Please design the base of a reusable cell-counting chamber, 12,000 a year. A loose cover glass, 26 mm along the base's length × 20 × 0.4 mm, rests centred on it. Two separate counting floors must lie 0.100 ± 0.002 mm below the cover's underside, each taking under 10 µl by capillarity from a 0.8 mm pipette tip at the cover's front or back edge. Each floor carries a 3 × 3 mm Neubauer grid (DIN 12847): 0.25 mm pitch, 0.05 mm in the middle band, lines ≤ 5 µm.

Thumbs press the cover at 5 N each side and drag it 12 mm forward, where it mustn't tip. Light comes from below. The stage holder takes 76 mm length, up to 36 mm width, and pushes with 3 N; stay under 5.5 mm high. Cleaning is by water, wiping and 70% ethanol. Our wheels remove only 0.5 mm of glass in all from any face, and we can't rule such lines ourselves.

One piece of soda-lime glass, because a cemented joint would spend the 2 µm tolerance. Two polished supports, 4.5 mm wide and 14 mm apart, carry the cover; the floor between them is 0.100 mm lower. They are 29.6 mm long, so a cover drawn 12 mm forward keeps its middle 2.8 mm inside their ends.

Grooves 1.6 mm deep flank the 6.2 mm floor, and a cross groove, 1.2 mm at its deepest, halves it. Liquid stops where the gap opens, at about 5.2 µl a side. The floor runs 4.9 mm past the cover for the pipette tip.

Wheels limited to 0.5 mm can't cut these grooves, so plate is reheat-pressed, annealed, then ground and lapped. Walls 40° from upright let the die release; 0.5 mm root radii resist cracking. Fields 0.7 mm below the supports keep clear of the lap. Bevels remove edges that chip. A graticule works rules the 3 µm lines last, 0.55 µm deep.

CAD program (CadQuery, mm):

```python
"""Body."""

from math import radians, tan
import cadquery as cq

LENGTH, WIDTH = 76, 32
SUPPORT_Z = 4.6                 # both supports: the datum of the chamber
DEPTH = 0.1
FLOOR_Z = SUPPORT_Z - DEPTH
FIELD_Z = 3.9                   # matt outer fields
BEVEL_Z = 3.4                   # a 45 degree bevel rises from here all round
FOOT_BEVEL = 0.2
INNER_X, OUTER_X = 5, 13.5
GROOVES = (-OUTER_X, -INNER_X, INNER_X, OUTER_X)
GROOVE_Z = 3
GROOVE_FLOOR = 1.3
GROOVE_ANGLE = 40               # each wall, from upright
GROOVE_R = 0.5
WHEEL_D, WHEEL_WIDTH = 20, 3.5
CROSS_DEPTH = 1.2
WHEEL_Z = FLOOR_Z - CROSS_DEPTH + WHEEL_D / 2
GRID_Y = 6                      # centre of each grid
GRID, FINE_BAND = 3, 1
COARSE = 0.25                   # pitch in the corner squares
FINE = 0.05                     # the smallest square is 0.0025 mm2
LINE_WIDTH, LINE_ANGLE = 0.003, 140         # a blunt, shallow furrow, so that the glass doesn't crack
LINE_DEPTH = LINE_WIDTH / 2 / tan(radians(LINE_ANGLE / 2))
LINE_LENGTH = GRID + 2 * FINE               # each stroke runs just past the frame
LOW = (True, True, False)


def groove_half(z):
    """Half the width of a groove at height z."""
    return GROOVE_FLOOR / 2 + (z - GROOVE_Z) * tan(radians(GROOVE_ANGLE))


def ruling():
    """Places of the lines from a grid's centre; a middle line in every fifth fine space makes a triple line."""
    coarse = [-GRID / 2 + i * COARSE for i in range(round(GRID / COARSE) + 1)]
    fine = [-FINE_BAND / 2 + i * FINE for i in range(round(FINE_BAND / FINE) + 1)]
    middle = [u - FINE / 2 for u in fine[5::5]]
    return sorted({round(u, 3) for u in coarse + fine + middle})


def long_section(root=GROOVE_R):
    """Outer fields, two supports and the lower floor between them, parted by four grooves."""
    grooves = cq.Workplane("XZ")
    for x in GROOVES:
        low, high = groove_half(GROOVE_Z), groove_half(SUPPORT_Z)
        grooves = grooves.polyline([
            (x - low, GROOVE_Z), (x + low, GROOVE_Z),
            (x + high, SUPPORT_Z), (x - high, SUPPORT_Z),
        ]).close()
    return (
        cq.Workplane("XY")
        .box(LENGTH, WIDTH, FIELD_Z, centered=LOW)
        .edges("|Y and >Z").chamfer(FIELD_Z - BEVEL_Z)
        .edges("|Y and <Z").chamfer(FOOT_BEVEL)
        .union(cq.Workplane("XY").box(2 * OUTER_X, WIDTH, SUPPORT_Z, centered=LOW))
        .cut(cq.Workplane("XY", origin=(0, 0, FLOOR_Z)).box(2 * INNER_X, WIDTH, DEPTH, centered=LOW))
        .cut(grooves.extrude(WIDTH / 2, both=True))
        .edges("|Y").filter(lambda e: abs(e.Center().z - GROOVE_Z) < 1e-3)
        .fillet(root)
    )


def end_section():
    """The bevels of both long edges run through fields and bars alike."""
    return (
        cq.Workplane("XY")
        .box(LENGTH, WIDTH, SUPPORT_Z, centered=LOW)
        .edges("|X and >Z").chamfer(SUPPORT_Z - BEVEL_Z)
        .edges("|X and <Z").chamfer(FOOT_BEVEL)
    )


body = long_section().intersect(end_section())

# Cross groove between the two floors
wheel = cq.Solid.makeTorus(
    (WHEEL_D - WHEEL_WIDTH) / 2, WHEEL_WIDTH / 2,
    cq.Vector(0, 0, WHEEL_Z), cq.Vector(0, -1, 0),
)
body = body.cut(cq.Workplane(obj=wheel))

# One grid in each floor, diamond-ruled by a graticule works in two passes at right angles
for across in ("XZ", "YZ"):
    for y in (-GRID_Y, GRID_Y):
        lines = cq.Workplane(across, origin=(0, y, FLOOR_Z)).workplane(offset=-LINE_LENGTH / 2)
        for u in ruling():
            lines = lines.polyline([
                (u - LINE_WIDTH / 2, 0), (u, -LINE_DEPTH), (u + LINE_WIDTH / 2, 0),
            ]).close()
        body = body.cut(lines.extrude(LINE_LENGTH, combine=False))

result = body
```
